The carrying handle of a pool robot swings in two plastic forks, one on each side, and needs a pin for each. At the pin, a fork's outer faces are 20.1 mm apart with 12.2 mm bores, and the handle's arm fills most of the space between them. Lifting the machine full of water puts 135 N across each pin. From the fork, there is 18 mm of room on the inner side; the visible outer end should stand out by less than 8 mm and be smooth, since it brushes along pool walls. Pins must come out for service without damage. 40,000 a year.

The pin is loaded in double shear, and plastic is enough. With a 12 mm shank and a 6 mm core, 135 N over two sections of 85 mm² gives 0.8 MPa. Acetal turns freely in the plastic bores, does not corrode and can be moulded complete with its head.

The head is a smooth dome 24 mm across, standing out about 6 mm, which slides along a wall. The inner end has a groove 9 mm in diameter and 1.3 mm wide for a standard clip, so the pin comes out undamaged. Between head and clip there is about half a millimetre of play.

The shank is cored from its inner end into the head, because a solid 12 mm section would sink and lose its fit. At the groove this leaves a wall of 1.5 mm. The mould parts along the pin's axis, which forms the groove without a slide; one slide makes the core.

The part in CadQuery (millimetres):

```python
"""Pivot pin, built along z, which runs outward from the machine's middle: the head is at the top.

FORK_X gives the fork's outer faces at its foot. They lean in, and at the pin are 0.35 closer on each side, so 20.1 apart.
"""

import math
import cadquery as cq

FINE = 0.6  # degrees: on ribs, bosses and bores
PIVOT_D = 12
FORK_X = (218.7, 239.5)
DOME_D, DOME_HIGH = 24, 5.5


def lean(height, angle=FINE):
    return abs(height) * math.tan(math.radians(angle))


def spun(*points):
    """The profile (r, z), revolved about z."""
    return cq.Workplane("XZ").polyline(points).close().revolve(360, (0, 0), (0, 1))


def dome(d, z0, high):
    """A spherical cap, d across at z0."""
    r = (d * d / 4 + high * high) / (2 * high)
    half = math.asin(d / 2 / r) / 2
    return (
        cq.Workplane("XZ")
        .moveTo(0, z0)
        .lineTo(d / 2, z0)
        .threePointArc((r * math.sin(half), z0 + high - r + r * math.cos(half)), (0, z0 + high))
        .close()
        .revolve(360, (0, 0), (0, 1))
    )


PIVOT_CLIP = FORK_X[0] - 0.9

seat, tip = FORK_X[1] - 0.2, PIVOT_CLIP - 3
bore_end = seat + 3

shank = (
    cq.Workplane("XY", origin=(0, 0, tip))
    .circle(PIVOT_D / 2)
    .extrude(seat - tip)
    .faces("<Z")
    .edges()
    .chamfer(0.6)
)
head = spun((0, seat), (PIVOT_D / 2 + 1.2, seat), (DOME_D / 2, seat + 0.45), (DOME_D / 2, seat + 0.8), (0, seat + 0.8))
groove = spun((4.5, PIVOT_CLIP - 0.4), (7, PIVOT_CLIP - 0.4), (7, PIVOT_CLIP + 0.9), (4.5, PIVOT_CLIP + 0.9))
bore = spun((0, tip), (3, tip), (3 - lean(bore_end - tip), bore_end), (0, bore_end))

result = (
    head.union(dome(DOME_D, seat + 0.8, DOME_HIGH - 0.6))
    .union(shank)
    .cut(groove)
    .cut(bore)
)
```
